- Job: weatherproof lid over the electronics of a crop-spraying drone.
- Datum: centre of the body's top rim; x right, y forward, z up.
- Body outline, to be met flush: corners at (±60, ±170), (±142, ±88) and (±129, −17) mm at z −32. From there up the sides lean in by 0.6°.
- The body has a rebate 2.2 mm deep all round. Its lower edge is at z −4, sloping down from y −136 to z −31 at the tail.
- Eight M3 threads at (±51, ±153) and (±125.5, ±76), in towers whose tops are at z +2. The screws have button heads on nylon sealing washers, 7 mm across and 0.5 mm thick.
- A 3 × 3 mm foam strip seals on the rim and needs squeezing to 2 mm.
- The controller fills 66 × 66 mm at the centre, up to z +35.
- The body is glass-filled nylon; temperature may swing by 40 K.
- Sun, rain, pesticide mist, rotor wash. 3,000 a year.

Years of sun point to ASA, injection moulded. The roof is 2.6 mm thick where it is level and rises to about 51 mm above the rim, clear of the controller. The skirt is 1.6 mm, which leaves 0.6 mm of play in the rebate, and it follows the drop at the tail.

The screws sit at the bottom of wells. Each well's floor lands on its tower, so tightening cannot crush the foam beyond 2 mm. A ledge inside the skirt, 3.1 mm wide, gives the strip a corner to stick in.

ASA expands more than glass-filled nylon, by about 65 millionths per kelvin. Over 161 mm from the centre and 40 K that is 0.4 mm. The holes are therefore 4.2 mm for M3 screws, with 0.6 mm to spare all round, and the sealing washers cover them. The skirt's lower edge needs room too: if it touched the rebate's, then where that slopes at the tail, 27 mm in 33, a canopy that shrinks by 0.4 mm would be driven 0.3 mm into it. The skirt therefore ends 0.5 mm above the rebate's edge all round, and still clears the slope by over 0.1 mm when the canopy has shrunk. Inside corners under the roof have 1.2 mm coves and the roof's outer edges a 2 mm radius.

The model, in CadQuery:

```python
"""Canopy. Here z is the height above the ground: the brief's datum, the body's top rim, is at z = 568 (LIP_Z)."""

import math
import cadquery as cq

ARM_Z = 536  # arm axis above the ground
PLAN_RIGHT = [(60, -170), (142, -88), (129, -17), (142, 88), (60, 170)]
PLAN = PLAN_RIGHT + [(-x, y) for x, y in reversed(PLAN_RIGHT)]
KEEL_Z = 496
SEAM_Z = 564
LIP_Z = 568
TOWER_Z = 570
TAIL_Z, TAIL_FROM = 537, -136  # the canopy's skirt drops over the tail
DRAFT = 0.6
LEAN = math.tan(math.radians(DRAFT))
COVE = 1.2
SKIRT = 1.6
SEAM_GAP = 0.5  # from the rebate's lower edge up to the skirt's, so that a shrinking canopy clears the slope at the tail
ROOF = 2.5
CANOPY_SCREWS = [(sx * x, sy * y) for x, y in ((51, 153), (125.5, 76)) for sx in (1, -1) for sy in (1, -1)]
CANOPY_HOLE = 4.2  # wide, so that the canopy can grow and shrink on the body
GASKET, GASKET_GAP = 3, 2  # square foam strip, squeezed a third when the canopy's bosses meet the towers
LEDGE = GASKET + 0.1  # it sticks in the corner between the skirt and this ledge, and is wider than the rim that it meets
CANOPY_X = (0, 25, 50, 72, 86, 98, 108, 120, 150)
CANOPY_ROWS = {  # height of the roof at each CANOPY_X, for stations along y
    -176: (574, 574, 573, 573, 572, 571, 570, 569, 567),
    -150: (587, 587, 586, 586, 586, 586, 583, 578, 573),
    -120: (598, 597, 596, 597, 598, 598, 593, 586, 580),
    -85: (608, 607, 604, 607, 607, 601, 592, 587, 582),
    -45: (616, 614, 610, 614, 611, 600, 591, 588, 583),
    5: (619, 617, 612, 616, 611, 598, 589, 586, 581),
    50: (616, 614, 610, 613, 606, 593, 585, 582, 577),
    90: (609, 607, 604, 605, 597, 586, 580, 578, 574),
    130: (596, 595, 594, 591, 583, 578, 576, 575, 573),
    176: (574, 574, 574, 574, 574, 574, 573, 573, 572),
}


def inset(points, by):
    """An anticlockwise polygon with its sides moved in."""
    lines = []
    for (x0, y0), (x1, y1) in zip(points, points[1:] + points[:1]):
        length = math.hypot(x1 - x0, y1 - y0)
        a, b = (y1 - y0) / length, (x0 - x1) / length
        lines.append((a, b, a * x0 + b * y0 - by))
    return [((c * e - b * f) / (a * e - b * d), (a * f - c * d) / (a * e - b * d)) for (a, b, c), (d, e, f) in zip(lines[-1:] + lines, lines)]


def stack(*levels):
    """A flat-sided loft through (height, polygon) pairs whose sides are parallel."""
    rings = [[(x, y, z) for x, y in points] for z, points in levels]
    sides = [(a[k - 1], a[k], b[k], b[k - 1]) for a, b in zip(rings, rings[1:]) for k in range(len(a))]
    faces = [cq.Face.makeFromWires(cq.Wire.makePolygon(corners, close=True)) for corners in (rings[0], *sides, rings[-1])]
    return cq.Workplane(obj=cq.Solid.makeSolid(cq.Shell.makeShell(faces)))


def sharp_edges(body, above):
    """The sharp edges of a body that reach above the given height."""
    solid = body.val()

    def is_sharp(edge):
        middle = edge.positionAt(0.5)
        normals = [face.normalAt(middle) for face in edge.ancestors(solid, "Face").Faces()]
        return normals[0].getAngle(normals[-1]) > math.radians(30)

    return body.edges().filter(lambda e: e.BoundingBox().zmax > above and is_sharp(e))


def wall_line(z, depth=0):
    """The plan at height z above the ground, from the arm axis up, so far inside the outer face."""
    return z, inset(PLAN, (z - ARM_Z) * LEAN + depth)


def above_seam():
    line = [(-250, TAIL_Z), (-169, TAIL_Z), (TAIL_FROM, SEAM_Z), (250, SEAM_Z), (250, 700), (-250, 700)]
    return cq.Workplane("YZ").polyline(line).close().extrude(200, both=True)


def under_roof(depth):
    """All that lies below the canopy's roof, so far under its outer face."""
    sections = []
    for y, heights in CANOPY_ROWS.items():
        right = list(zip(CANOPY_X, heights))
        crown = [cq.Vector(x, y, z - depth) for x, z in [(-x, z) for x, z in right[:0:-1]] + right]
        corners = [crown[-1], cq.Vector(CANOPY_X[-1], y, KEEL_Z), cq.Vector(-CANOPY_X[-1], y, KEEL_Z), crown[0]]
        edges = [cq.Edge.makeSpline(crown, parameters=[p.x for p in crown])]
        edges += [cq.Edge.makeLine(a, b) for a, b in zip(corners, corners[1:])]
        sections.append(cq.Wire.assembleEdges(edges))
    return cq.Workplane(obj=cq.Solid.makeLoft(sections))


def at_screws(solid):
    return cq.Workplane(origin=(0, 0, TOWER_Z)).pushPoints(CANOPY_SCREWS).eachpoint(lambda loc: solid.moved(loc))


def make_canopy():
    ledge = LIP_Z + GASKET_GAP

    room = (
        stack(wall_line(ARM_Z, SKIRT + LEDGE), wall_line(630, SKIRT + LEDGE))
        .intersect(under_roof(ROOF + 0.1))
        .cut(at_screws(cq.Solid.makeCone(5.65, 6.65, 610 - TOWER_Z)))
    )
    room = sharp_edges(room, ledge + 1).fillet(COVE)
    rebate = stack(wall_line(ARM_Z, SKIRT), wall_line(ledge, SKIRT))
    room = room.union(sharp_edges(rebate, ARM_Z + 1).fillet(SKIRT / 2))

    hole = (
        cq.Workplane("XZ")
        .polyline([(0, 0), (CANOPY_HOLE / 2, 0), (CANOPY_HOLE / 2, ROOF), (4, ROOF), (4.45, 40), (0, 40)])
        .close()
        .revolve(360, (0, 0, 0), (0, 1, 0))
    )
    return (
        stack(wall_line(ARM_Z), wall_line(630))
        .intersect(under_roof(0))
        .edges()
        .filter(lambda e: e.BoundingBox().zmax > ledge)
        .fillet(2)
        .intersect(above_seam().translate((0, 0, SEAM_GAP)))
        .cut(room)
        .cut(at_screws(hole.val()))
    )


result = make_canopy()
```
